- Locks a drone arm's folding joint by hand, and stays on the arm when undone.
- Datum: the joint's split plane, on the arm's axis; minus is toward the body.
- Body side: a 30 mm tube, then a sleeve from −55, 33 mm in diameter with a tapered start at 31.6. It swells to 33.9 between −19 and −13. A 40 mm flange has its rear face at −13.
- Outer side: a 40 mm head, then a male M42 x 1.5 collar from +10.5 to +24.
- A hose passes 27 mm from the axis.
- Load: thrust closes the joint. At rest the outer arm hangs on the nut with 4.1 N m, about 29 mm above the hinge pin. A 100 N knock down on the arm's end adds 43 N m.
- Rotor vibration, grit, wet gloves.
- 900 a year.

The nut has to pull the flange toward the collar, so it is a sleeve with a lip at one end and a thread at the other. The arm's weight puts 4.1 N m / 29 mm = 140 N on it, and the knock brings that to 1.6 kN, still little for a 42 mm thread in turned 6061.

The lip is 6 mm thick with a 34.2 mm bore. It passes the sleeve but not the 40 mm flange, so the nut stays captive. A 30° chamfer inside the lip lifts the nut from the tube onto the sleeve. Locked, the 40 mm long nut reaches from −19 to +21. That gives 10.5 mm of thread, or seven turns.

A groove in the lip holds a 1.5 mm O-ring. It runs free over the 33 mm sleeve and is squeezed 13% on the 33.9 mm land, which stops the nut shaking loose. Twelve flutes, 1 mm deep, give wet gloves a grip. The outside is 48 mm, 3 mm clear of the hose, and leaves 1.8 mm under the flutes at the thread relief.

The model, in build123d:

```python
"""Lock nut. z runs outward along the arm from the lip's rear face, which lies at -19 from the split plane when locked."""

import math
from build123d import *

LEAD_IN = 0.5
LOCK_D = 42
NUT_D, NUT_L, NUT_LIP, NUT_LIP_BORE, NUT_BORE = 48, 40, 6, 34.2, 40.4
LIP_LEAD, LIP_LEAD_ANGLE = 1, 30  # lifts the nut from the tube onto the sleeve
NUT_THREAD_L, NUT_RELIEF_L, NUT_RELIEF_D = 13, 4, 42.4
RING_BORE, RING_CORD, RING_Z, RING_GROOVE_W = 33.5, 1.5, 2.5, 2  # drags on the sleeve's 33.9 mm land, so that the nut can't shake loose
RING_GROOVE_D = RING_BORE + 2 * RING_CORD
FLUTES, FLUTE_R, FLUTE_DEPTH, FLUTE_L = 12, 6, 1, 32
HIGH = (Align.CENTER, Align.CENTER, Align.MAX)


def tan(degrees):
    return math.tan(math.radians(degrees))


def lathed(*points):
    """A half section (radius, z) to revolve about Z."""
    with BuildSketch(Plane.XZ) as section:
        Polygon(*points, align=None)
    return section.sketch


thread, relief = NUT_L - NUT_THREAD_L, NUT_L - NUT_THREAD_L - NUT_RELIEF_L
with BuildPart() as part:
    revolve(lathed((NUT_LIP_BORE / 2 + LIP_LEAD, NUT_LIP), (NUT_LIP_BORE / 2, NUT_LIP - LIP_LEAD / tan(LIP_LEAD_ANGLE)), (NUT_LIP_BORE / 2, LEAD_IN), (NUT_LIP_BORE / 2 + LEAD_IN, 0),
                   (NUT_D / 2 - 1, 0), (NUT_D / 2, 1), (NUT_D / 2, NUT_L - 1), (NUT_D / 2 - 1, NUT_L),
                   (LOCK_D / 2 + LEAD_IN, NUT_L), (LOCK_D / 2, NUT_L - LEAD_IN), (LOCK_D / 2, thread), (NUT_RELIEF_D / 2, thread),
                   (NUT_RELIEF_D / 2, relief), (NUT_BORE / 2, relief), (NUT_BORE / 2, NUT_LIP)))
    with Locations((0, 0, RING_Z)):
        Cylinder(RING_GROOVE_D / 2, RING_GROOVE_W, mode=Mode.SUBTRACT)
    with Locations((0, 0, NUT_L)):
        with PolarLocations(NUT_D / 2 + FLUTE_R - FLUTE_DEPTH, FLUTES):
            Cylinder(FLUTE_R, FLUTE_L, align=HIGH, mode=Mode.SUBTRACT)

result = part.part
```
